The landing legs of a spraying drone meet its tank frame at the four corners. There the frame is 40 mm square tube with walls of only 1.5 mm, mitred and welded, in aluminium 6061. This part goes between frame and leg.

Datum: where the tubes' centre lines cross; the tubes run towards -x and -y.

- Upper side: flat against the undersides of both tubes, welded to them and fixed by 5 mm rivets, whose holes are at (-36, ±10) and (±10, -36).
- Lower side: a leg socket of 35 mm tube is welded on at the datum, leaning 25° outward along the diagonal.
- Worst landing: 740 N at the foot, which bends the joint with 157 N m.
- Yearly need: 40,000.

A socket welded straight to a 1.5 mm tube wall would push that wall in. The tubes' stiff parts are their side walls, 20 mm from the centre lines. The plate carries the leg's couple across to them. As the leg leans along the diagonal, it pushes on the two outer walls, close beside the socket, and pulls at the corner where the inner walls meet, 12 mm from the socket's edge. Along the diagonal these are 44 mm apart: 157 N m over 44 mm is 3.6 kN.

That pull sets the plate's thickness of 6 mm. Held at both sides of the 12 mm gap, it is bent with 21 N m, which over the socket's width of 35 mm makes about 100 MPa; beside a weld, 6061-T6 yields at about 115 MPa. A plate of 4 mm, on which the leaning socket would stand 1 mm nearer to the corner, would be bent to about 210 MPa.

The neighbours' designers are asked for three changes to suit the 6 mm. The rivets need a grip of 7.5 mm, which is 2 mm more, and the socket is cut 2.2 mm shorter at its top. The leg inside it, which ends 5.9 mm below the frame's tubes, must lose 2 mm at its upper end, or it would touch the plate.

It reaches 24 mm from the centre lines, so a 4 mm ledge stands out beside each tube for a fillet weld. Along the tubes it runs 46 mm from the corner. This takes it past the rivet holes, with 7.4 mm of metal beyond each 5.2 mm hole. The inner corner is cut off at 45°, since no tube lies there.

6061-T6 welds to the frame's own alloy. The plate is flat, so it is blanked and pierced in one die. The holes are narrower than the plate is thick, which a guided punch bears in aluminium. The rivets add a second path beside the welds.

CAD program (CadQuery, mm):

```python
"""Corner plate. The origin is on its lower side; the tubes' centre lines cross 26 mm above it."""

import cadquery as cq

SIDES = (1, -1)
CORNER_T, CORNER_OUT, CORNER_IN = 6, 24, -46  # a plate under each mitre spreads its leg's moment into the rails' side walls
CORNER_RIVET, CORNER_HOLE_D = (36, 10), 5.2

CORNER_PLATE_HOLES = [(-CORNER_RIVET[0], s * CORNER_RIVET[1])[::k] for s in SIDES for k in SIDES]
CORNER_PLATE = [
    (CORNER_OUT, CORNER_OUT),
    (CORNER_IN, CORNER_OUT),
    (CORNER_IN, -CORNER_OUT),
    (-CORNER_OUT, CORNER_IN),
    (CORNER_OUT, CORNER_IN),
]

result = (
    cq.Workplane("XY")
    .polyline(CORNER_PLATE)
    .close()
    .extrude(CORNER_T)
    .edges("|Z and (<X or <Y)")
    .fillet(5)
    .edges("|Z and >(1,1,0)")
    .fillet(6)
    .faces(">Z")
    .workplane(origin=(0, 0, 0))
    .pushPoints(CORNER_PLATE_HOLES)
    .hole(CORNER_HOLE_D)
)
```
